- Covers twelve sunk bolts on a flange of a robot's forearm, so that dust and oil don't collect in their holes.
- The holes are 21 across, every 30° on a 250 circle. The bolt heads lie just below the surface.
- The flange is 278 across. The forearm rises from it with a root 224 across and widens again further on, and nothing can be threaded over its ends once it is assembled.
- M4 threads are ready on the same 250 circle, four in all, 90° apart and each midway between two bolts.
- It turns with the forearm, near people's hands during service.
- 200 robots a year.

A closed ring can't get past the assembled forearm, so the cover is two equal halves that come in from the sides. That makes 400 pieces a year from one drawing.

Each half is 2 mm S235, cut by laser. It carries no load and only has to lie flat. The outer diameter is 275 mm, 1.5 inside the flange's edge. The inner one is 226, which clears the root by 1. Between them the band reaches from 113 to 137.5 mm radius and so covers the bolt holes, which span 114.5 to 135.5.

Each half has two 4.5 mm holes, 45° from its ends. With those on the given threads, the joint between the halves runs across two of the bolt holes. The edges are tumbled for the sake of hands, and the piece is powder-coated.

The part in FreeCAD (millimetres):

```python
"""Collar bolt cover."""

import math
import FreeCAD as App
import Part
from FreeCAD import Vector

CLEARANCE = {3: 3.4, 4: 4.5, 5: 5.5, 6: 6.6, 8: 9, 10: 11, 12: 13.5, 16: 17.5}


def polar(radius, angle):
    return radius * math.cos(math.radians(angle)), radius * math.sin(math.radians(angle))


def ring(count, circle, start=0):
    """Evenly spaced points on a bolt circle of that diameter."""
    return tuple(polar(circle / 2, start + 360 * k / count) for k in range(count))


def radius_of(bolts):
    return math.hypot(*bolts[0])


COLLAR = 278
COLLAR_BOLTS = ring(12, 250, 15)


def arch(radius):
    return Part.Arc(Vector(radius, 0, 0), Vector(0, radius, 0), Vector(-radius, 0, 0)).toShape()


def half_cover(outside, inside, bolts):
    """Half of a flat ring over a circle of sunk bolts, for a circle that a link passes through."""
    thick = 2
    rim = Part.Wire([
        arch(outside / 2),
        Part.LineSegment(Vector(-outside / 2, 0, 0), Vector(-inside / 2, 0, 0)).toShape(),
        arch(inside / 2),
        Part.LineSegment(Vector(inside / 2, 0, 0), Vector(outside / 2, 0, 0)).toShape(),
    ])
    cover = Part.Face(rim).extrude(Vector(0, 0, thick))
    holes = [
        Part.makeCylinder(CLEARANCE[4] / 2, thick + 2, Vector(u, v, -1))
        for u, v in ring(4, 2 * radius_of(bolts), 45)[:2]
    ]
    return cover.cut(holes)


COLLAR_COVER = half_cover(COLLAR - 3, 226, COLLAR_BOLTS)

result = COLLAR_COVER
Part.show(result)
```
